Seven seasoning boxes stand in a tower behind a small hinged door. Staff read their levels through it and open it to refill. Please design the door leaf, 500 a year.

Datum: the vertical pivot axis, at the bottom of the opening; x runs toward the free edge. The opening is 485 mm high. The tower's side face is at x = 142, and a neighbouring panel begins at x = -19.5. The tower's 2 mm skin lies 5 to 7 mm ahead of the axis, and the leaf closes flush with it.

Two mild steel hinge lugs, 20 mm wide, join its rear face at top and bottom, centred on the axis. A 30 N magnet touches the rear face at x = 128 to 134, 452 to 476 mm up; its case, 2 mm behind that face, fills x = 125 to 137, 450 to 478 mm up. Fingers hook the free edge about 239 mm up.

The boxes fill x = -1 to 127, from 42 to 442 mm up. A clear 2 mm pane will be bonded behind your window with a 10 mm lap. Steam and wet hands are normal.

Mild steel lets the magnet hold the leaf directly, with no separate strike, and the steel lugs weld straight to it. It is powder coated against the steam.

The leaf is flat 2 mm plate, matching the skin so that it closes flush. It measures 159.5 x 483 mm: 1 mm free above and below, 2 mm to the neighbouring panel, and level with the tower's side at the free edge.

The window is 95 x 385 mm, from x = 14 to 109 and from 46.5 to 431.5 mm up, so every box shows. With its 10 mm lap the pane ends at x = 119, which leaves 6 mm to the magnet's case. Its upper edge stays below magnet and lug. The corners have a 34 mm radius.

Laser cutting makes the whole outline in one step and no bend is needed. Fingers pull on the cut edge, so the edges are broken by 0.25 mm before coating.

CAD program (CadQuery, mm):

```python
"""Tower door. The pivot axis stands at x = -378, y = 7, and the opening begins at z = 890; the outer face lies on y = 0."""

import cadquery as cq

EDGE_BREAK = 0.25  # the cut edges of the outer panels, which are too large to tumble, are brushed to this before coating

HALF_W = 397
BAND_T = 2
TOWER_IN = 236
TOWER_X = (TOWER_IN + HALF_W) / 2
HATCH_Z, HATCH_GAP, HATCH_WINDOW, HATCH_WINDOW_Z, WINDOW_R = (890, 1375), 1, (95, 385), 1129, 34

window = (
    cq.Workplane("XY", origin=(-TOWER_X, 0, HATCH_WINDOW_Z))
    .box(HATCH_WINDOW[0], 40, HATCH_WINDOW[1])
    .edges("|Y")
    .fillet(WINDOW_R)
)

leaf = (
    cq.Workplane("XY", origin=(-HALF_W + 1.5, 0, HATCH_Z[0] + HATCH_GAP))
    .box(HALF_W - 1.5 - TOWER_IN, BAND_T, HATCH_Z[1] - HATCH_Z[0] - 2 * HATCH_GAP, centered=False)
    .edges("|Y")
    .fillet(1)
    .cut(window)
    .faces("<Y or >Y")
    .edges()
    .chamfer(EDGE_BREAK)
)

result = leaf
```
